Near the nose of an underwater vehicle, the crew need a loop to hook, tie to or grab with gloves. It stands on two round feet, 38 mm across, at x = 59 and 112; heights are from their tops. One M5 screw comes up through the middle of each, to 7.6 mm above its top. The heads that hold the feet down leave 8.2 mm free either side of the centre line.

Just aft is a clamp band, x = −18 to 18. When it is opened, its edge rises to 2.3 mm above the feet, and it must come free with the loop in place. The next band forward begins at x = 142.

It must take 600 N upward anywhere along the grip. Lines must not chafe. It sees sea water, sun and knocks. 60 a year.

I make a closed loop from 12 mm plate, which leaves 2.2 mm beside the foot screws' heads. A closed loop can't lose a line and is stiffer than a hook. It is 57 mm high, with a window 34 mm high. The aft edge starts at x = 20 and leans back over the clamp band, so at the band's edge it is already more than 3 mm up.

The worst pull is at the aft end of the grip, 48 mm behind the aft screw: 600 × 48 = 28.8 N·m. If the 11 mm foot bar took all of it at its tapped hole, countersunk as below, it would see 243 MPa. 6061-T6 yields near 270, and the top bar shares the load. The aft screw pulls with about 1,140 N, which 7.6 mm of thread, one and a half diameters, holds easily. Its thread goes right through to the window, because a blind one 9 mm deep needs a hole of 11.9 mm with its drill point, and the bar is 11 mm. The fore one is blind.

Both sides are milled, with 2 mm rounds on every edge of the outline and the window for lines and gloves, then hard anodised. The aft thread comes out in the window's floor, where lines and fingers lie, and a plain hole would have a sharp mouth there. So it is countersunk to 7 mm across, 1 mm deep: that stays within the 8 mm flat between the rounds, and leaves 10 mm of thread.

CAD program (FreeCAD, mm):

```python
"""Tow bail."""

import math

import FreeCAD as App
import Part
from FreeCAD import Vector

PITCH = {3: 0.5, 4: 0.7, 5: 0.8, 6: 1, 10: 1, 12: 1, 16: 1.5, 18: 1}  # fine pitches from M10 up
POST_THREAD = 9
BAIL_OUTLINE = ((20, 0), (127, 0), (93, 57), (1, 57), (-4, 38))
BAIL_WINDOW = ((24, 11), (105, 11), (85, 45), (11, 45), (10, 38))
BAIL_T, BAIL_ROUND, BAIL_FEET, BAIL_BENDS = 12, 2, (59, 112), (7, 4)


def drill_point(d):
    return d / 2 / math.tan(math.radians(59))


def bore(*steps, point=False, sunk=None, above=1.5):
    """A hole down z in steps of (diameter, depth); it starts a little above a curved face."""
    pieces, top = [], above
    if sunk:
        d = steps[0][0]
        top = (d - sunk) / 2
        pieces.append(Part.makeCylinder(sunk / 2, above))
        pieces.append(Part.makeCone(d / 2, sunk / 2, -top, Vector(0, 0, top)))
    for d, depth in steps:
        pieces.append(Part.makeCylinder(d / 2, top + depth, Vector(0, 0, -depth)))
        top = -depth
    if point:
        tip = drill_point(steps[-1][0])
        pieces.append(Part.makeCone(0, steps[-1][0] / 2, tip, Vector(0, 0, top - tip)))
    if len(pieces) == 1:
        return pieces[0]
    return pieces[0].multiFuse(pieces[1:]).removeSplitter()


def tap_drill_depth(d, depth):
    return depth + 2 * PITCH[d]


def blind_thread(d, depth):
    """A blind metric thread, with the tap drill's hole running on under it."""
    return bore((d, depth), (d - PITCH[d], tap_drill_depth(d, depth)), point=True)


def side_edges(part):
    """The edges of a plate's two faces that lie across y."""
    return [e for e in part.Edges if abs(abs(e.CenterOfMass.y) - BAIL_T / 2) < 1e-4]


def rounded_plate(corners, bend):
    """A plate centred on y = 0, with its (x, z) corners rounded."""
    points = [Vector(x, -BAIL_T / 2, z) for x, z in corners]
    bends = []
    for i, p in enumerate(points):
        u = (points[i - 1] - p).normalize()
        v = (points[(i + 1) % len(points)] - p).normalize()
        half = u.getAngle(v) / 2
        setback = bend / math.tan(half)
        middle = p + (u + v).normalize() * (bend / math.sin(half) - bend)
        bends.append((p + u * setback, middle, p + v * setback))
    edges = []
    for i, (start, middle, end) in enumerate(bends):
        edges.append(Part.Arc(start, middle, end).toShape())
        edges.append(Part.LineSegment(end, bends[(i + 1) % len(bends)][0]).toShape())
    return Part.Face(Part.Wire(edges)).extrude(Vector(0, BAIL_T, 0))


bail = rounded_plate(BAIL_OUTLINE, BAIL_BENDS[0]).cut(rounded_plate(BAIL_WINDOW, BAIL_BENDS[1]))
bail = bail.makeFillet(BAIL_ROUND, side_edges(bail))

# tapped through; countersunk in the window's floor, for lines and fingers
through = bore((5, BAIL_WINDOW[0][1]), sunk=7)
bail = bail.cut(through.translated(Vector(BAIL_FEET[0], 0, BAIL_WINDOW[0][1])))

post = blind_thread(5, POST_THREAD).rotated(Vector(0, 0, 0), Vector(1, 0, 0), 180)
bail = bail.cut(post.translated(Vector(BAIL_FEET[1], 0, 0)))

result = bail
Part.show(result)
```
